An oil way in the aluminium valve block of a small damper is bored from the block's lower face, and a check valve is pressed in through it. Afterwards this part closes the mouth for good.

Measured inward from the lower face:
- Mouth tapped M9 × 0.75, 5.3 mm deep.
- A 4 mm cross way, centred at 5.8 mm, must stay fully open.
- A flat plate is later screwed against the face, so nothing may stand out.
- Oil at up to 12 bar, from −10 °C to about 80 °C; no leak in the product's life.
- Fitted with a hand tool, after the valve; 8,000 a year.

Twelve bar on a 9 mm circle push with only 76 N, so the thread is hardly loaded and tightness decides the design. Sealant in the fine thread does the sealing; there is no head or O-ring, because nothing may stand out of the face.

The cross way's near edge lies at 5.8 − 2 = 3.8 mm. The plug is therefore a headless M9 × 0.75 screw exactly 3.8 mm long, set flush, and its inner end stops level with that edge.

A slot 1.2 mm wide and 1.2 mm deep takes a screwdriver and leaves 2.6 mm of solid metal behind it. Both ends have 0.5 mm chamfers to start the thread.

It is turned from 7075-T6 bar. Being aluminium like the block, it expands with it and doesn't work the sealant loose. It is threaded on the bar, parted off, faced and slotted.

The model, in FreeCAD:

```python
"""Sealing plug."""

import FreeCAD as App
import Part
from FreeCAD import Vector

RETURN_THREAD = 9
RETURN_PLUG_L = 3.8
RETURN_SLOT = (1.2, 1.2)

# z = 0 is its slotted end. It sees 12 bar at most; sealant holds it flush, and the flat plate lies under it
plug = Part.makeCylinder(RETURN_THREAD / 2, RETURN_PLUG_L)
plug = plug.makeChamfer(0.5, [e for e in plug.Edges if isinstance(e.Curve, Part.Circle)])
slot = Part.makeBox(2 * RETURN_THREAD, *RETURN_SLOT, Vector(-RETURN_THREAD, -RETURN_SLOT[0] / 2, 0))
plug = plug.cut(slot)

result = plug
Part.show(result)
```
